Each corner of a platform's welded top frame is a box, and this plate closes its underside. Measured from the line of the leg pins, the front plate leans 35° from vertical, with its rear face 135 mm away and its lower edge 72 mm down the slope; the back plate is vertical, 207 mm inward and 398 mm wide, and behind it two box beams end with their lower walls 60 to 68 mm above the pins, each wall 104 mm wide and pressing or pulling with up to 55 kN along its beam, 30° off square; two side plates stand on this one, with outer faces 187 mm from the middle. The shop welds and paints the frame, and 90 plates are needed a year.

The beams' lower walls would bend the back plate if nothing stood behind them. I set this plate square to the leaning front, flush with its lower edge. It then meets the back plate from 57 mm up, close behind those walls.

Each beam sends about 55 × cos 30° / cos 35° = 58 kN into the plate. Over 104 × 10 mm that is 56 MPa, so 10 mm of S355 is ample.

The plate is a laser-cut rectangle, 398 × 67.3 mm. Its ends stay square. At the back only the lower edge touches, and the 35° wedge above it is a ready groove for the weld, so no bevel has to be milled.

The width matches the back plate. It leaves a 12 mm ledge outside each side plate for a fillet weld.

CAD program (FreeCAD, mm):

```python
"""Corner floor, drawn flat: the origin is the middle of its lower front edge, not the line of the pins; y runs to the back plate, z up through the plate."""

import math
import FreeCAD as App
import Part
from FreeCAD import Vector


def sin(angle):
    return math.sin(math.radians(angle))


def cos(angle):
    return math.cos(math.radians(angle))


TOP_TILT = 35
WALL_T = 20
JOINT_SEAT = -115
WALL_BACK = WALL_T - JOINT_SEAT  # rear face of the front plate, from the line of the pins
FRAME_BACK = 217
FACE_DOWN = 72
BACK_W = 398
BACK_T = 10
FLOOR_RUN = (FRAME_BACK - BACK_T - FACE_DOWN * sin(TOP_TILT)) / cos(TOP_TILT) - WALL_BACK  # the corner's floor backs the beams' lower walls

floor = Part.makeBox(BACK_W, FLOOR_RUN, BACK_T, Vector(-BACK_W / 2, 0, 0))

result = floor
Part.show(result)
```
